Please design the front cover of a mannequin's pelvis; it also carries the body slices there. Datum: hip axis, mid-plane, y negative to the front. A matching rear cover meets it at y = 0.

Behind it are two hip discs, 96 mm across on the hip axis, from x = 33 mm outward. Above the axis their fronts run up flat at y = -48 as far as z = 24. Each has an M3 thread in its front, at x = ±40.5, y = -48, z = 18. A fixed plate of 126 mm diameter sits on the body's axis from z = 64 up.

Six 5 mm acrylic slices are glued on at mid-heights z = -35 to 65, every 20 mm. The top one wraps round the flanks, with its inner edges at x = ±69. Half a waist slice lies on top at z = 82.5, held by M3 screws at (±80, -14) and (±50, -65). A turning plate passes at z = 88.5. A slice edge may be knocked with 50 N. Indoors, 10 a year.

The cover is curved in every direction and has to hold seven slices at exact heights. Ten a year would never repay a mould, so I print it in PA12 powder, which also leaves me free to put slots and bosses inside.

The wall is 2.5 mm where it is upright and thins to about 2.1 mm on the sloping flanks, which the powder still prints soundly. Two inner ribs, 15 mm wide and 7 mm deep at x = ±25, take two tenons from each of the five lower slices; the top slice's tenons enter the wall. The slots are 10.6 by 5.6 mm, which leaves room for thick sheet and a printed surface. Grooves in the flanks support the wrapped slice, with a bead behind them to keep the wall.

On top, a 2.5 mm ledge carries the waist slice. Four 9 mm bosses have 4 mm holes for M3 heat-set inserts, because threads in the nylon itself would wear. Two pads reach back to the hip discs for the mounting screws. The edge stops 0.15 mm short of the middle, so the two covers do not fight each other.

CAD program (CadQuery, mm):

```python
"""Front pelvis shell. Z is counted from the floor, so the hip axis lies at z = 858. Front (-1) or rear (1) half of the white pelvis. Slots in its ribs take the pelvis slices, grooves in its flanks the widest, and its ledge the waist slice."""

import math
import cadquery as cq

SHEET, GAP, SLOT_SHARE = 5, 15, 1.06
PITCH = SHEET + GAP
SLOT = SHEET * SLOT_SHARE
ROOM = 0.6  # play of the tenons and slice edges, and room round the fixed plate
HIP_Z = 858
LEG_X = 94
BONE = 20
HIP_WIDTH = 36
WASHER = 1.5
HIP_RING_OUTSIDE, HIP_RING_WIDTH = 95, 15
RING_PILOT = 2
HIP_FACE = BONE - HIP_WIDTH + RING_PILOT  # where the ring seats in the thigh
HIP_RING_X = LEG_X + HIP_FACE - HIP_RING_WIDTH
PRESSURE_RING, PRESSURE_GAP = 14.5, 1
CHEEK = 15
CHEEK_R = 48
CHEEK_BOSS = WASHER + PRESSURE_RING + PRESSURE_GAP
CHEEK_X = HIP_RING_X - CHEEK_BOSS - CHEEK / 2
PELVIS_Z = 922
PELVIS_D = 126
DRAG_Y = 68.5
DRAG_LOBE = 19
BASE_FRONT, BASE_REAR, BASE_CORNER = (98, -76), (80, 88), 5
SHELL_WALL, SHELL_TOP, SHELL_SCREW_Y, SHELL_SCREW_Z, SHELL_RIB = 2.5, 940.5, CHEEK_R + 2.5, 876, (15, 7)
SHELL_PAD, SHELL_PAD_Z = (10, 20, 18), 873  # each shell is screwed to the hip discs, here called cheeks, through two pads
SHELL_SLOT = SLOT + 0.3  # as printed
SHELL_FRONT = [(-52, HIP_Z), (-52, 880), (-55, 896), (-65, 917), (-76, SHELL_TOP)]
SHELL_REAR = [(52, HIP_Z), (54, 875), (68, 898), (83, 918), (88, SHELL_TOP)]
SHELL_SIDE = [(51, 895), (56, 908), (72, 921), (98, SHELL_TOP)]
TENON, TENON_X, TENON_DEPTH, HIP_SLICE_EDGE = 10, 25, (6.5, 3.5), 69  # two tenons keep the free ends of a pelvis slice short
LEDGE = 2.5
LEDGE_WIDTH = 14
WAIST_SCREWS = {way: [(side * x, y) for x, y in places for side in (1, -1)] for way, places in ((-1, [(80, -14), (50, -65)]), (1, [(77, 14), (42, 77)]))}
INSERT, INSERT_HOLE, INSERT_BOSS = (4, 4), 6.5, (9, 9)  # M3 heat-set insert: diameter and length; depth of its hole; its boss
PELVIS_FIRST = 823
PELVIS = [(44, -50, 60), (46, -60, 74), (47, -62, 84), (47, -62, 90), (40, -66, 94)]  # front and rear pieces between the hips
CLEARANCE = {2.5: 2.9, 3: 3.4, 4: 4.5, 5: 5.5, 6: 6.6}
LOW = (True, True, False)


def between(rows, x):
    """The second column of the rows at x, on straight lines between them."""
    (x0, y0), (x1, y1) = next(((a, b) for a, b in zip(rows, rows[1:]) if x <= b[0]), rows[-2:])
    return y0 + (y1 - y0) * (x - x0) / (x1 - x0)


def base_outline(inset, z0, z1):
    """The pelvis from above, set in all round, as a block from z0 to z1."""
    (front_x, front_y), (rear_x, rear_y) = BASE_FRONT, BASE_REAR
    front, rear = (front_x - inset, front_y + inset), (rear_x - inset, rear_y - inset)
    return (
        cq.Workplane("XY", origin=(0, 0, z0))
        .polyline([(-front[0], front[1]), front, rear, (-rear[0], rear[1])])
        .close()
        .extrude(z1 - z0)
        .edges("|Z")
        .fillet(BASE_CORNER)
    )


def pelvis_form(wall):
    """The pelvis from the side, from the front and from above, each set in by the wall."""
    front, rear = [(y + wall, z) for y, z in SHELL_FRONT], [(y - wall, z) for y, z in SHELL_REAR]
    flank = [(x - wall * (1 + min(k, 2) / 4), z) for k, (x, z) in enumerate(SHELL_SIDE)]
    above, below = SHELL_TOP + 5, HIP_Z - 60
    from_side = (
        cq.Workplane("YZ")
        .spline(front, tangents=[(0, 1), (-0.45, 1)])
        .lineTo(front[-1][0] - 2, above)
        .lineTo(rear[-1][0] + 1, above)
        .lineTo(*rear[-1])
        .spline(rear, tangents=[(0, 1), (0.1, 1)])
        .moveTo(*front[0])
        .threePointArc((0, HIP_Z + front[0][0]), rear[0])
        .wire()
        .extrude(2 * BASE_FRONT[0], both=True)
    )
    (low_x, low_z), (top_x, top_z) = flank[0], flank[-1]
    from_front = (
        cq.Workplane("XZ")
        .spline(flank, tangents=[(0, 1), (1.3, 1)])
        .lineTo(top_x + 6, above)
        .lineTo(-top_x - 6, above)
        .lineTo(-top_x, top_z)
        .spline([(-x, z) for x, z in flank], tangents=[(0, 1), (-1.3, 1)])
        .moveTo(-low_x, low_z)
        .lineTo(-low_x, below)
        .lineTo(low_x, below)
        .lineTo(low_x, low_z)
        .wire()
        .extrude(2 * BASE_REAR[1], both=True)
    )
    return from_side.intersect(from_front).intersect(base_outline(wall, below, SHELL_TOP + wall))


def shell_y(way, z):
    """Where the shell's front (-1) or rear (1) lies at the height z."""
    rows = SHELL_FRONT if way < 0 else SHELL_REAR
    if z < HIP_Z:
        return way * math.sqrt(rows[0][0] ** 2 - (HIP_Z - z) ** 2)
    return between([(h, y) for y, h in rows], z)


def tenon_end(way, n):
    """The end of the tenons of a pelvis slice."""
    z = PELVIS_FIRST + (n - 1) * PITCH
    return way * (round(min(abs(shell_y(way, z + h)) for h in (-SHEET / 2, SHEET / 2))) - TENON_DEPTH[n > len(PELVIS)])


def waist_window(inset, room, z0, z1):
    """The opening inside the shells' rim; it passes the pelvis plate with this much room."""
    lobe = DRAG_LOBE + 2 * room
    level = cq.Workplane("XY", origin=(0, 0, z0))
    plate = level.circle(PELVIS_D / 2 + room).extrude(z1 - z0)
    drag = cq.Workplane("XY", origin=(0, DRAG_Y / 2, z0)).slot2D(DRAG_Y + lobe, lobe, 90).extrude(z1 - z0)
    return base_outline(inset, z0, z1).union(plate).union(drag)


def grooves(edge, height):
    z = PELVIS_FIRST + len(PELVIS) * PITCH + (SHELL_SLOT - SHEET) / 2
    return cq.Workplane("XY", origin=(0, 0, z)).rarray(2 * (edge + 20), 1, 2, 1).box(40, 200, height)


way = -1

# ribs, screw pads, the beads behind the grooves, ledge and bosses
ribs = (
    cq.Workplane("XY", origin=(0, 0, HIP_Z - 60))
    .rarray(2 * TENON_X, 1, 2, 1)
    .box(SHELL_RIB[0], 200, PELVIS_Z - 12 - HIP_Z + 60, centered=LOW)
    .cut(pelvis_form(SHELL_WALL + SHELL_RIB[1]))
)
pads = (
    cq.Workplane("XY", origin=(0, way * (CHEEK_R + SHELL_PAD[1] / 2), SHELL_PAD_Z))
    .rarray(2 * CHEEK_X, 1, 2, 1)
    .box(*SHELL_PAD)
)
beads = grooves(HIP_SLICE_EDGE - ROOM - SHELL_WALL, SHELL_SLOT + 2 * SHELL_WALL)
ledge_z = (SHELL_TOP - LEDGE, SHELL_TOP + SHELL_WALL)
ledge = base_outline(0, *ledge_z).cut(waist_window(LEDGE_WIDTH, ROOM, *ledge_z))
bosses = (
    cq.Workplane("XY", origin=(0, 0, SHELL_TOP - INSERT_BOSS[1]))
    .pushPoints(WAIST_SCREWS[way])
    .circle(INSERT_BOSS[0] / 2)
    .extrude(INSERT_BOSS[1] + SHELL_WALL)
)
inside = pelvis_form(SHELL_WALL).cut(ribs.union(pads).union(beads).union(ledge).union(bosses))
shell = pelvis_form(0).cut(inside)

# room for the hip rings
for side in (1, -1):
    shell = shell.cut(
        cq.Workplane("YZ", origin=(side * (TENON_X + SHELL_RIB[0] / 2), 0, HIP_Z))
        .circle(HIP_RING_OUTSIDE / 2 + 0.8)
        .extrude(side * 100)
    )

# one half of the pelvis
shell = shell.intersect(cq.Workplane("XY", origin=(0, way * (0.15 + 100), HIP_Z)).box(400, 200, 400))

# slots for the tenons and grooves for the widest slice
for n in range(1, len(PELVIS) + 2):
    shell = shell.cut(
        cq.Workplane("XY", origin=(0, tenon_end(way, n) + way * 19.7, PELVIS_FIRST + (n - 1) * PITCH - SHEET / 2))
        .rarray(2 * TENON_X, 1, 2, 1)
        .box(TENON + ROOM, 40, SHELL_SLOT, centered=LOW)
    )
shell = shell.cut(grooves(HIP_SLICE_EDGE - ROOM, SHELL_SLOT))

# screws into the cheeks, with flat seats for their heads
for d, depth in ((CLEARANCE[3], 13), (6.4, 60 - SHELL_SCREW_Y)):
    shell = shell.cut(
        cq.Workplane("XZ", origin=(0, way * 60, 0))
        .pushPoints([(-CHEEK_X, SHELL_SCREW_Z), (CHEEK_X, SHELL_SCREW_Z)])
        .circle(d / 2)
        .extrude(way * depth)
    )

# holes for the inserts
shell = shell.cut(
    cq.Workplane("XY", origin=(0, 0, SHELL_TOP))
    .pushPoints(WAIST_SCREWS[way])
    .circle(INSERT[0] / 2)
    .extrude(-INSERT_HOLE)
)

result = shell
```
